- Joins a bought robot hand to the drive that twists it. Two per robot, 100 a year.
- Datum: the drive's flange face and axis.
- Drive side: flange 46 mm across, pilot 20 mm and 3 mm high, six M4 threads 8 mm deep on a 38 mm circle, one 4 mm dowel on the same circle, midway between two threads.
- Hand side: a round spigot 46 mm across and 7.5 mm long. It has four radial M3 threads 4 mm from its shoulder, at 45° to the dowel.
- Four thin wires pass along the axis.
- Loads: twist of 16 N m, 37 at peak. The hand holds 3 kg at 120 mm from the flange, in any direction.
- Keep the hand close to the flange, and within the arm's 72 mm diameter.
- The hand must come off without opening the drive.

The drive wants axial screws and the hand wants radial ones, so the adapter is a shallow cup: screwed down through its floor, with the hand plugged into its mouth. It is round, so it is turned from 6061 bar, then drilled.

- Floor: 3 mm, as deep as the pilot. M4 × 10 screws reach 7 mm into the flange.
- Height: 3 mm floor, 4 mm screw heads, 1.5 mm of air and the 7.5 mm spigot make 16 mm.
- Bore: 46 mm for the spigot. The M4 heads reach 22.5 mm from the axis and just fit inside.
- Outside: 54 mm, a 4 mm wall. At peak twist each M3 screw carries 37,000 / (4 × 23) = 402 N, which presses on the wall with 402 / (3 × 4) = 34 MPa.
- The 20 mm hole centres on the pilot and lets the wires through.

Four screws from outside free the hand. Its wires are unplugged at the drive's board, so the drive's lid must come off too, and for that the drive must first be unscrewed from the wrist. As drawn, then, the hand does not come off without opening the drive. Before the adapter is made, the wires must get a four-pole plug inside the cup, with 40 mm of slack, so that it can be drawn out of the cup and parted; this is asked of the harness's designer. There is 16 − 3 − 7.5 = 5.5 mm between floor and spigot, and 2 × (19 − 3.5) = 31 mm between the screw heads, so a plug up to 5 mm high, 8 mm wide and 20 mm long, both halves together, fits and the adapter needs no pocket for it. It lies 3 mm beside the axis, clear of the wires' way out of the drive; its far corners are then √(10² + 11²) = 14.9 mm from the axis, and the heads begin at 15.5 mm. The plug's housing goes on after the wires are threaded through the drive.

The part in CadQuery (millimetres):

```python
"""Hand adapter."""

import cadquery as cq

CLEAR = {3: 3.4, 4: 4.5}
LEAD_IN = 0.5
OUT, OUT_PCD, GRIP, PILOT, DOWEL = 4, 38, 3, 20, 4
ADAPTER_D, ADAPTER_H = 54, 16
BORE_D = 46

# its floor has room for a plug in the hand's wires, between the screws' heads
hand_adapter = (
    cq.Workplane("XY")
    .circle(ADAPTER_D / 2)
    .circle(PILOT / 2)
    .extrude(ADAPTER_H)
    .cut(cq.Workplane("XY", origin=(0, 0, GRIP)).circle(BORE_D / 2).extrude(ADAPTER_H))
    .faces("<Z or >Z")
    .edges()
    .chamfer(LEAD_IN)
)

# Output screws and dowel
screws = cq.Workplane("XY").polarArray(OUT_PCD / 2, 30, 360, 6).circle(CLEAR[OUT] / 2).extrude(GRIP)
dowel = cq.Workplane("XY").moveTo(OUT_PCD / 2, 0).circle((DOWEL + 0.1) / 2).extrude(GRIP)
hand_adapter = hand_adapter.cut(screws).cut(dowel)

# Radial screws through the wall
radial = cq.Workplane("YZ", origin=(20, 0, ADAPTER_H - 4)).circle(CLEAR[3] / 2).extrude(ADAPTER_D - 20)
for angle in (45, 135, 225, 315):
    hand_adapter = hand_adapter.cut(radial.rotate((0, 0, 0), (0, 0, 1), angle))

result = hand_adapter
```
